The rear deck of a surgical cart is a large formed plastic panel that rests on four pillars. A separate piece on top should hold it down without marking or cracking it.

- Pillars: M4 threads, at the corners of a 140 × 250 mm rectangle. The deck is 4 mm thick over them, with clearance holes.
- The deck's flat area reaches about 55 mm beyond the screws toward the rear, 30 mm toward the arm and 100 mm at each side.
- The top is wiped with disinfectant and things are put down on it: no raised screw heads.
- Mains equipment lies below, so plastics must be flame retardant.
- One per cart, 300 carts a year.

Four screw heads straight on a formed panel would press on small spots of plastic. A flat sheet under them spreads the load, and gives the deck a level surface to put things on.

ABS V0 meets the fire requirement. A flat sheet needs no tool, which suits 300 a year: it is routed to its outline, then drilled and countersunk. It must not be laser cut: ABS melts at the edge and gives off poisonous fumes, hydrogen cyanide among them, and the flame retardant adds its own.

It is 183 × 290 mm, so it reaches 18 to 25 mm past the screws and stays on the deck's flat area. Corners have a 14 mm radius, so that a cloth doesn't catch.

The thickness is 3 mm. A countersunk M4 head needs a cone 2.35 mm deep, which leaves 0.65 mm of straight hole under it. The heads end just below the surface. That little plastic under the cone means the screws must be tightened lightly.

CAD program (FreeCAD, mm):

```python
"""Deck lid. The origin is on the vertical axis that the arm turns about, 350 mm ahead of the middle of the four pillars; x points to the cart's front, and z = 0 is the underside, which lies on the deck."""

import FreeCAD as App
import Part
from FreeCAD import Vector

CLEAR = {3: 3.4, 4: 4.5, 5: 5.5, 6: 6.6, 8: 9, 10: 11}


def corners(a, b, centre=(0, 0)):
    return [(centre[0] + i * a, centre[1] + j * b) for i in (1, -1) for j in (1, -1)]


def rounded_box(x0, x1, y0, y1, r, low, high):
    box = Part.makeBox(x1 - x0, y1 - y0, high - low, Vector(x0, y0, low))
    upright = [e for e in box.Edges if abs(e.Vertexes[0].Z - e.Vertexes[-1].Z) > 1e-6]
    return box.makeFillet(r, upright)


DECK_SCREWS = corners(70, 125, (-350, 0))
LID = 3

lid = rounded_box(-438, -255, -145, 145, 14, 0, LID)
for x, y in DECK_SCREWS:
    lid = lid.cut(Part.makeCylinder(CLEAR[4] / 2, LID, Vector(x, y, 0)))
    lid = lid.cut(Part.makeCone(2.25, 4.6, 2.35, Vector(x, y, LID - 2.35)))

result = lid
Part.show(result)
```
